Two facing side frames carry a lamp tower on a robot's deck; this is the right one. Datum: the deck's top, on the tower's axis.

- Deck: M8 threads at (100, ±100), bolted from above.
- Lamp deck: underside at z = 328, with M6 screws coming down at (44, ±33).
- Front and rear tie plates lie against y = ±107, z 70 to 304. M4 screws at x = 51, z = 83 and 291.
- Three upright ballasts, 150 × 40 × 26, go on the outside at y = -55, 0, 55, centred at z = 179. M3 holes 160 apart. They need air behind them.
- Lamp leads cross near the top, supply cables near the foot.
- A sleeve, 278 square inside, surrounds everything above z = 63. Below it lies a cover that is fitted first: the frames, feet and all, go down to the deck through its opening, 240 square.

A 100 N push on the handhold, 849 mm above the deck, pulls each M8 bolt with 212 N. The frames' insides cannot be reached with a spanner. 1,000 a year.

The foot decides the steel. Each bolt pulls with 212 N, 34 mm outside the web: 7.2 N m. If about 45 mm of a 2 mm foot works, that is some 240 MPa. Mild DC01 could yield, so I use S355, laser-cut, bent and zinc-plated.

The web's outer face stands at x = 66. With their plugs the ballasts then end near 97, which leaves room for leads inside the sleeve. The foot turns outward to the bolts, where a key reaches them from above, and widens to 228 mm round them. The top flange turns inward under the lamp deck's screws.

Returns along both edges stiffen the web and meet the tie plates, so the two frames close into a box.

Clinch nuts take the M3, M4 and M6 screws, as nobody can hold a nut inside. Slots of 28 × 120 mm air the ballasts' backs. A 20 mm hole near the top passes the lamp leads, a 120 × 44 mm window the supply.

The model, in FreeCAD:

```python
"""Cheek. The right one, standing on z = 0."""

import math
import FreeCAD as App
import Part
from FreeCAD import Vector

UP = Vector(0, 0, 1)
RIGHT = Vector(1, 0, 0)
FRONT = Vector(0, 1, 0)
SIDES = (-1, 1)


def four(x, y, about=(0, 0)):
    return [(about[0] + i * x, about[1] + k * y) for i in SIDES for k in SIDES]


CLEAR = {3: 3.4, 4: 4.5, 5: 5.5, 6: 6.6, 8: 9, 10: 11}  # ISO 273 clearance holes
CLINCH = {3: (4.2, 6.3, 1.5), 4: (5.4, 7.9, 2), 6: (8.7, 11, 4), 8: (10.5, 12.7, 5.5)}  # self-clinching nuts: shank, body, height
SHEET = 2  # brackets, trays and cheeks
SEAM_Z = 296
GROMMET = (20, 15, 25)
EAR = 10
LAMP_DECK_Z = 628
LAMP_DECK_T = 4
TOWER_FIX = four(100, 100)  # four M8 on a 200 square
CHEEK_X, CHEEK_HALF, CHEEK_FOOT, CHEEK_TOP, CHEEK_RETURN = 66, 107, 116, 33, 42
CHEEK_H = LAMP_DECK_Z - LAMP_DECK_T - SEAM_Z
CHEEK_GROMMET_Z, CHEEK_WINDOW = 592, (120, 44, 345)
STAY_Z = (366, 600)
STAY_FIX = four(51, 104, (0, 483))
BALLAST, BALLAST_Y, BALLAST_Z = (150, 40, 26), (-55, 0, 55), 475
FLANGE_FIX = four(44, 33)


def folded(corners, t):
    """The section of a sheet of thickness t, bent with an inside radius of t, about its middle line."""
    points = [Vector(x, y, 0) for x, y in corners]
    directions = [(b - a).normalize() for a, b in zip(points, points[1:])]
    normals = [Vector(-d.y, d.x, 0) for d in directions]
    outlines = []
    for side in SIDES:
        outline = []
        start = points[0] + normals[0] * (side * t / 2)
        for p, m, n in zip(points[1:], normals, normals[1:]):
            turn = math.copysign(1, m.cross(n).z)
            centre = p + (m + n) * (1.5 * t * turn / (1 + m.dot(n)))
            radius = (1.5 - side * turn / 2) * t
            a, b, c = [centre - v * (turn * radius) for v in (m, (m + n).normalize(), n)]
            outline.append(Part.LineSegment(start, a).toShape())
            outline.append(Part.Arc(a, b, c).toShape())
            start = c
        end = points[-1] + normals[-1] * (side * t / 2)
        outline.append(Part.LineSegment(start, end).toShape())
        outlines.append(outline)
    first, last = [
        Part.LineSegment(p - m * (t / 2), p + m * (t / 2)).toShape()
        for p, m in ((points[0], normals[0]), (points[-1], normals[-1]))
    ]
    return Part.Face(Part.Wire([*outlines[0], last, *outlines[1][::-1], first]))


def rounded_plate(length, width, height, corner, radius):
    """A box, one SHEET thick, with its corners rounded."""
    box = Part.makeBox(length, width, height, corner)
    return box.makeFillet(radius, [e for e in box.Edges if abs(e.Length - SHEET) < 1e-6])


def window(y, z, width, height):
    """The cutter for a window in the web, about its centre."""
    corner = Vector(CHEEK_X - SHEET, y - width / 2, z - SEAM_Z - height / 2)
    return rounded_plate(SHEET, width, height, corner, 12)


def web_hole(y, z, radius):
    return Part.makeCylinder(radius, SHEET, Vector(CHEEK_X - SHEET, y, z - SEAM_Z), RIGHT)


BALLAST_FIX = [(y, BALLAST_Z + s * (BALLAST[0] + EAR) / 2) for y in BALLAST_Y for s in SIDES]

web, mid, flat = CHEEK_X - SHEET / 2, SHEET / 2, CHEEK_HALF - 2 * SHEET

section = folded([(CHEEK_FOOT, mid), (web, mid), (web, CHEEK_H - mid), (CHEEK_TOP, CHEEK_H - mid)], SHEET)
section = section.rotated(Vector(0, 0, 0), RIGHT, 90).translated(FRONT * (SHEET - flat))
cheek = section.extrude(FRONT * (2 * (flat - SHEET)))

# the foot widens round its bolts
foot = rounded_plate(34, 2 * CHEEK_FOOT - 4, SHEET, Vector(CHEEK_FOOT - 34, 2 - CHEEK_FOOT, 0), 6)

returns = folded([(CHEEK_RETURN, mid - CHEEK_HALF), (web, mid - CHEEK_HALF), (web, CHEEK_HALF - mid), (CHEEK_RETURN, CHEEK_HALF - mid)], SHEET)
returns = returns.translated(UP * (STAY_Z[0] - SEAM_Z)).extrude(UP * (STAY_Z[1] - STAY_Z[0]))

cheek = cheek.fuse(foot).removeSplitter()
cheek = cheek.fuse(returns).removeSplitter()

cutters = [Part.makeCylinder(CLEAR[8] / 2, SHEET, Vector(x, y, 0)) for x, y in TOWER_FIX if x > 0]
cutters += [Part.makeCylinder(CLINCH[6][0] / 2, SHEET, Vector(x, y, CHEEK_H - SHEET)) for x, y in FLANGE_FIX if x > 0]
cutters += [Part.makeCylinder(CLINCH[4][0] / 2, 2 * CHEEK_HALF, Vector(x, -CHEEK_HALF, z - SEAM_Z), FRONT) for x, z in STAY_FIX if x > 0]
cutters += [web_hole(y, z, CLINCH[3][0] / 2) for y, z in BALLAST_FIX]
cutters.append(web_hole(0, CHEEK_GROMMET_Z, GROMMET[0] / 2))
cutters.append(window(0, CHEEK_WINDOW[2], *CHEEK_WINDOW[:2]))
cutters += [window(y, BALLAST_Z, 28, 120) for y in BALLAST_Y]  # cooling windows behind the ballasts

result = cheek.cut(cutters).removeSplitter()
Part.show(result)
```
